Backbone of a vertical axis; 300 a year. Datum: rail seat (h forward), carriage centre (u up, v across), mm.

- Carriage arms behind: M5 threads, u ±52.5, v ±37
- Rail, 15 wide: M4, u -60/0/60/120, v 13
- Motor behind: 38.1 pilot, M4 on a 47.14 square, u 128, v -18
- Belt tensioner: M4, u -98.5, v 0/-36; cam M4, u -79, v -18
- Home sensor: M3, u 86.5/103.5, v -18, lead between
- Spring post: M4, u 180, v 40
- Hood: M3 into both sides, u 110/165, h -3; 108 between its walls
- End caps: M3, v ±49.5, h 2, with buffers 10 long below and 25 above

The slide sweeps u -121 to 166. Its side ribs, 44 to 54 from centre, start at h 28. Head and payload pull down with 84 N, 91 in front of the seat. Glue may drip nearby.

Nearly everything fastens to one plane, so the body is an open channel with a 6 mm floor, 108 mm wide. Extruded 6063 gives that section along its full length. Only the floor between the walls, with the rail's seat and its 3 mm shoulder, needs milling, from 0.5 mm of stock, in the set-up that also bores the motor's 38.2 mm seat.

The side walls are 3 mm thick and stop at h 27, 1 mm under the slide's ribs, which pass over them. At the floor each wall thickens to 8.5 mm, which makes room for the caps' M3 threads.

The body runs from u -132 to 192. Less the buffers, that leaves 1 mm beyond the slide's travel at each end.

Countersunk M5 screws go in from the front into the arms, so no head stands up under the slide. The load's moment, 84 x 91 = 7.6 N m, passes through four of them, 105 mm apart in height.

CAD program (build123d, mm):

```python
"""Z body, drawn lying on its back: x is the brief's u (up), y its v (across), z its h (forward)."""

import math
from functools import cache
from build123d import *

PITCH = {3: 0.5, 4: 0.7, 5: 0.8, 6: 1.0, 8: 1.25}
CLEAR = {3: 3.4, 4: 4.5, 5: 5.5, 6: 6.6, 8: 9}
LEAD_IN = 0.5
WEB = 6
SHOULDER_W = 3
SHOULDER_H = 3
MOTOR_PITCH = 47.14
MOTOR_BORE = 38.2
PLUG_HOLE = 10
TEETH = 20
TOOTH_PITCH = 3
BELT_L = {"x": 1335, "y": 804, "z": 513}
CENTRES = {axis: (length - TEETH * TOOTH_PITCH) / 2 for axis, length in BELT_L.items()}
TENSIONER, TENSION_SCREW_Y = (24, 48, 4.5), 18
CAM_D = 15
SENSOR_PITCH = 17
GUIDE_RAIL = (15, 15)
HORN_Y = 52.5
Z_RANGE = (-11, 89)  # at its lowest the needle is 5 over a bare table
Z_W = 108
Z_ENDS = (-132, 192)
Z_WALL = (3, 27)
Z_FLOOR_W, Z_PORTS = 91, [(y, 2) for y in (-49.5, 49.5)]
Z_RAIL_X = 38
Z_RAIL_Y = 13
Z_RAIL_HOLES = [60 * k - Z_RAIL_X for k in range(-1, 3)]  # the screws' tips miss the carriage arms behind
Z_BELT_Y = -18
Z_MOTOR = 128
Z_FLAG = 6
Z_IDLER, Z_SENSOR = Z_MOTOR - CENTRES["z"], Z_RANGE[1] + Z_FLAG
Z_BOLT_Y = (-37, 37)
SPRING_Y = 40
SPRING_POSTS = (-70, 180)
Z_HOOD_SCREW_X = (110, 165)
ADD = Mode.ADD
CUT = Mode.SUBTRACT
PX = (1, 0, 0)
NX = (-1, 0, 0)
PZ = (0, 0, 1)
NZ = (0, 0, -1)
SIDES = (-1, 1)
FOOTED = (Align.CENTER, Align.CENTER, Align.MIN)


def span(width, middle=0):
    return middle - width / 2, middle + width / 2


def four(pitches, z, x=0, y=0):
    return [(u, v, z) for u in span(pitches[0], x) for v in span(pitches[1], y)]


def rectangle(u, v, radius=0):
    return [(u[0], v[0], radius), (u[1], v[0], radius), (u[1], v[1], radius), (u[0], v[1], radius)]


def mirrored(half):
    return [*half, *((-u, *rest) for u, *rest in reversed(half))]


def outline(plane, corners):
    """A sketch through corners (u, v) or (u, v, radius)."""
    with BuildSketch(plane) as sketch:
        Polygon(*[c[:2] for c in corners], align=None)
        for u, v, radius in (c for c in corners if len(c) > 2 and c[2]):
            fillet(sketch.vertices().sort_by_distance((u, v, 0))[0], radius)
    return sketch.sketch


def boss(spots, way, d, length, mode=ADD):
    with Locations(*[Plane(spot, z_dir=way) for spot in spots]):
        Cylinder(d / 2, length, align=FOOTED, mode=mode)


def drill(spots, way, d, depth):
    boss(spots, way, d, depth, CUT)


def tap(spots, way, size, depth):
    """A blind thread, its core drilled three pitches deeper."""
    drill(spots, way, size, depth)
    drill(spots, way, size - PITCH[size], depth + 3 * PITCH[size])


def lead_in(spots, way, d, size=LEAD_IN):
    with Locations(*[Plane(spot, z_dir=way) for spot in spots]):
        Cone(d / 2 + size, d / 2, size, align=FOOTED, mode=CUT)


def seat(spots, way, d, depth):
    drill(spots, way, d, depth)
    lead_in(spots, way, d)


def countersink(spots, way, size, depth):
    """For ISO 10642 heads."""
    drill(spots, way, CLEAR[size], depth)
    lead_in(spots, way, size, 0.62 * size)


def cam_x(motor, idler):
    return idler + math.copysign((TENSIONER[0] + CAM_D) / 2, motor - idler)


def drive_holes(motor, idler, sensor, y=0):
    """Seats for the motor, the tension block, its cam and the home sensor in an axis's web."""
    seat([(motor, y, -WEB)], PZ, MOTOR_BORE, WEB)
    drill(four((MOTOR_PITCH, MOTOR_PITCH), 0, motor, y), NZ, 4, WEB)
    drill([(idler, y + s * TENSION_SCREW_Y, 0) for s in SIDES] + [(cam_x(motor, idler), y, 0)], NZ, 4, WEB)
    drill([(x, sensor[1], 0) for x in span(SENSOR_PITCH, sensor[0])], NZ, 3, WEB)
    drill([(*sensor, 0)], NZ, PLUG_HOLE, WEB)


def z_section(stock=0):
    (wall, height), rail_edge = Z_WALL, Z_RAIL_Y + GUIDE_RAIL[0] / 2
    with BuildSketch() as sketch:
        add(outline(Plane.XY, mirrored([(Z_W / 2, -WEB, 0.5), (Z_W / 2, height, 1), (Z_W / 2 - wall, height, 1), (Z_W / 2 - wall, 6, 1), (Z_FLOOR_W / 2, 6, 2), (Z_FLOOR_W / 2, stock)])))
        add(outline(Plane.XY, rectangle((rail_edge - stock, rail_edge + SHOULDER_W), (-1, SHOULDER_H))))
    return sketch.sketch


@cache
def make_z_body():
    with BuildPart() as part:
        extrude(Plane.YZ.offset(Z_ENDS[0]) * z_section(), Z_ENDS[1] - Z_ENDS[0])
        for end, way in zip(Z_ENDS, (PX, NX)):
            tap([(end, u, h) for u, h in Z_PORTS], way, 3, 9)
        drive_holes(Z_MOTOR, Z_IDLER, (Z_SENSOR, Z_BELT_Y), Z_BELT_Y)
        drill([(Z_RAIL_X + x, Z_RAIL_Y, 0) for x in Z_RAIL_HOLES] + [(SPRING_POSTS[1], SPRING_Y, 0)], NZ, 4, WEB)
        countersink([(s * HORN_Y, u, 0) for u in Z_BOLT_Y for s in SIDES], NZ, 5, WEB)
        for s in SIDES:
            tap([(x, s * Z_W / 2, -WEB / 2) for x in Z_HOOD_SCREW_X], (0, -s, 0), 3, 5.5)
    return part.part


result = make_z_body()
```
